This wall closes one side of the hood over a hydraulic power pack, and a control box hangs on it.

- Datum: x from the machine's slewing axis, z from the pack's floor, y from the centre line.
- Outer face at y = -265. The pack inside reaches y = -245.
- Front and rear panels end at x = 40 and x = 600. The hood's top is level at z = 698 as far as x = 290, then falls at 20 degrees. The panels' folded corners have an outside radius of 4.5.
- The floor reaches y = -295 and has M8 threads at x = 80, 320 and 560, y = -282.
- The box weighs about 20 kg, with its centre 100 outside the wall. Its four M6 screws sit at x = 120 and 500, z = 220 and 530, and are driven from inside the box.
- Cables pass through a 40 mm opening at x = 370, z = 540.
- Rain, vibration, oil mist.
- 60 a year.

One sheet of 2 mm DC01 does this, cut by laser and folded once. The fold turns the foot outward to y = -294, so the three floor screws can be reached from outside with the hood in place. Their holes are 9 mm.

The upper edge follows the hood's top: level, then down at 20 degrees. Its three corners are rounded to 4.5, to match the folds of the front and rear panels that are welded against it.

The box pulls with 20 kg x 9.81 x 0.1 m = 20 N m. Over 310 mm of height that is about 63 N on the upper pair of screws, which 2 mm sheet carries. It is too thin to tap, however, so the four holes are 8.7 mm and take pressed-in M6 nuts. The screws then need no one holding a nut behind the wall. The 40 mm hole takes a grommet.

The model, in CadQuery:

```python
"""Hood near side. The top of the pack's floor, the brief's z = 0, is at z = 187 here."""

import math
import cadquery as cq

BEND_RADIUS = {1.5: 2, 2: 2.5, 3: 4, 4: 5}
CLEARANCE = {4: 4.5, 5: 5.5, 6: 6.6, 8: 9, 10: 11, 12: 13.5, 16: 18}
BEARER_H = 30
DECK_T = 12
DECK_Z = BEARER_H + DECK_T
RING_H = 70
RING_STEP = 10
BASE_T = 22
RING_Z = DECK_Z + BASE_T
SEAT_T = 18
SEAT_Z = RING_Z + RING_H + RING_STEP
TABLE_T = 15
TABLE_Z = SEAT_Z + SEAT_T + TABLE_T
FLOOR_T = 10
FLOOR_Z = TABLE_Z + FLOOR_T
HOOD_X0, HOOD_X1, HOOD_Y, HOOD_T, HOOD_FLANGE = 40, 600, 265, 2, 29
HOOD_TOP = 885
HOOD_KNEE = 290
HOOD_SLOPE = 20
HOOD_SCREWS_X, HOOD_SCREW_Y = (80, 320, 560), 282
CLINCH_HOLE = 8.7
BOX_X = 310
BOX_Z = 562
BOX_BOLTS, LOOM_HOLE_AT, LOOM_HOLE = (380, 310), (60, 165), 40


def tan(degrees):
    return math.tan(math.radians(degrees))


HOOD_SCREWS = [(x, -HOOD_SCREW_Y) for x in HOOD_SCREWS_X]
HOOD_EAVE = HOOD_TOP - (HOOD_X1 - HOOD_KNEE) * tan(HOOD_SLOPE)

# Folded sheet: the wall, with its flange turned outwards at the floor
wall = (
    cq.Workplane("YZ")
    .workplane(offset=HOOD_X0)
    .polyline([
        (-HOOD_Y, HOOD_TOP),
        (-HOOD_Y, FLOOR_Z + HOOD_T),
        (-HOOD_Y - HOOD_FLANGE, FLOOR_Z + HOOD_T),
        (-HOOD_Y - HOOD_FLANGE, FLOOR_Z),
        (-HOOD_Y + HOOD_T, FLOOR_Z),
        (-HOOD_Y + HOOD_T, HOOD_TOP),
    ])
    .close()
    .extrude(HOOD_X1 - HOOD_X0)
)
inner_bend = ((HOOD_X0 + HOOD_X1) / 2, -HOOD_Y, FLOOR_Z + HOOD_T)
wall = wall.edges(cq.selectors.NearestToPointSelector(inner_bend)).fillet(BEND_RADIUS[HOOD_T])
wall = wall.edges("|X and >Y and <Z").fillet(BEND_RADIUS[HOOD_T] + HOOD_T)

# Outline of the gable, rounded at the eave, the knee and the top
gable = (
    cq.Workplane("XZ")
    .polyline([
        (HOOD_X0, FLOOR_Z),
        (HOOD_X1, FLOOR_Z),
        (HOOD_X1, HOOD_EAVE),
        (HOOD_KNEE, HOOD_TOP),
        (HOOD_X0, HOOD_TOP),
    ])
    .close()
    .extrude(2 * HOOD_Y, both=True)
    .edges("|Y and (not <Z)")
    .fillet(BEND_RADIUS[HOOD_T] + HOOD_T)
)
wall = wall.intersect(gable)

# Screw holes in the flange
screw_holes = (
    cq.Workplane("XY", origin=(0, 0, FLOOR_Z))
    .pushPoints(HOOD_SCREWS)
    .circle(CLEARANCE[8] / 2)
    .extrude(HOOD_T)
)

# Holes for the box's bolts and the loom
box_plane = cq.Workplane("XZ", origin=(BOX_X, -HOOD_Y, BOX_Z))
bolt_holes = box_plane.rarray(*BOX_BOLTS, 2, 2).circle(CLINCH_HOLE / 2).extrude(-HOOD_T)
loom_hole = box_plane.center(*LOOM_HOLE_AT).circle(LOOM_HOLE / 2).extrude(-HOOD_T)

result = wall.cut(screw_holes).cut(bolt_holes).cut(loom_hole)
```
